On the spine of a foam toy aircraft, this piece clamps the foam to a plastic frame beneath it. Take the frame's roof as datum. The roof is 0.9 mm thick and has four 1.6 mm holes on a 22.5 x 44.5 mm pattern, through which 1.4 x 5 mm thread-forming screws come from below. Over them the foam has holes that narrow downward from 4.7 to 4.3 mm, and a recess about 29 x 52.5 mm. With the foam lying loose on the roof, the recess's floor is 13.7 mm up within 7 mm of the centreline, slopes down, and is flat at 11.5 mm from 10.5 mm outward. The foam is to be squeezed by 0.5 mm and no further, however hard the screws are driven. We need 100,000 a year. Every gram costs flight time, and the mould can have no slides.

The squeeze must not depend on the screwdriver, so the posts act as stops. Four of them pass through the foam and seat on the frame's roof, which fixes the plate's height: its underside lies 13.2 mm up at the crown and 11 mm at the flanges, 0.5 mm lower than the loose foam.

I injection mould plate and posts as one piece in ABS, stiff enough to press on the foam at 1 mm thickness. The plate measures 52 x 28.5 mm and follows the recess's saddle, so it bears on the crown and both flanges. The posts are 4.2 mm across at the top and taper downward for release. Each has a 1.1 mm pilot hole from below, which the screw enters by about 4 mm, 3 mm of it with full thread, and a 2.4 mm core from above that avoids a thick lump and a sink mark. A 12 x 35 mm slot in the middle saves about 0.4 g. Everything draws straight up or down.

CAD program (CadQuery, mm):

```python
"""Top plate. Heights count from the floor under the aircraft; the frame's roof, the brief's datum, lies at ROOF."""

import math
import cadquery as cq

DRAFT = 0.6
PILOT_D, PILOT_DEEP = 1.1, 5
PLATE_L, PLATE_W, PLATE_T, PLATE_R = 52, 28.5, 1, 3
PLATE_CROWN = (7, 36.2)  # half width, height
PLATE_FLANGE = (10.5, 34)  # where it begins, height
PLATE_SLOT = (12, 35, 2.5)
CLAMP_PITCH = (22.5, 44.5)
CLAMP_POST_D = 4.2
CLAMP_CORE_D = 2.4
ROOF = 22


def lean(height, angle=DRAFT):
    """How far a drafted wall moves in over its height."""
    return height * math.tan(math.radians(angle))


def pin(d, wide_at, narrow_at, angle=DRAFT):
    """A drafted upright pin, d across at the height wide_at."""
    height = abs(narrow_at - wide_at)
    return cq.Solid.makeCone(
        d / 2,
        d / 2 - lean(height, angle),
        height,
        cq.Vector(0, 0, wide_at),
        cq.Vector(0, 0, narrow_at - wide_at),
    )


def under_saddle(drop=0.0):
    """All that lies under the top plate's upper face, lowered by drop."""
    side = [PLATE_CROWN, PLATE_FLANGE, (PLATE_W, PLATE_FLANGE[1])]
    section = [
        (PLATE_W, 0),
        *((x, z - drop) for x, z in reversed(side)),
        *((-x, z - drop) for x, z in side),
        (-PLATE_W, 0),
    ]
    return (
        cq.Workplane("XZ")
        .polyline(section)
        .close()
        .extrude(PLATE_L, both=True)
        .edges("|Y")
        .filter(lambda e: abs(e.Center().x) < PLATE_W - 1)
        .fillet(2.5)
    )


def rounded_block(width, length, radius):
    """An upright block on the roof, its corners rounded."""
    return (
        cq.Workplane("XY", origin=(0, 0, ROOF))
        .box(width, length, 20, centered=(True, True, False))
        .edges("|Z")
        .fillet(radius)
    )


clamps = cq.Workplane("XY").rarray(*CLAMP_PITCH, 2, 2)
post = pin(CLAMP_POST_D, PLATE_CROWN[1], ROOF)
core = pin(CLAMP_CORE_D, PLATE_CROWN[1], ROOF + PILOT_DEEP)
pilots = (
    cq.Workplane("XY", origin=(0, 0, ROOF))
    .rarray(*CLAMP_PITCH, 2, 2)
    .circle(PILOT_D / 2)
    .extrude(PILOT_DEEP + 1)
)

plate = (
    rounded_block(PLATE_W, PLATE_L, PLATE_R)
    .cut(rounded_block(*PLATE_SLOT))
    .cut(under_saddle(PLATE_T))
    .union(clamps.eachpoint(lambda loc: post.moved(loc)))  # posts through the foam
    .faces("<Z")
    .edges()
    .chamfer(0.4)
    .intersect(under_saddle())
    .cut(clamps.eachpoint(lambda loc: core.moved(loc)))
    .cut(pilots)
)

result = plate
```
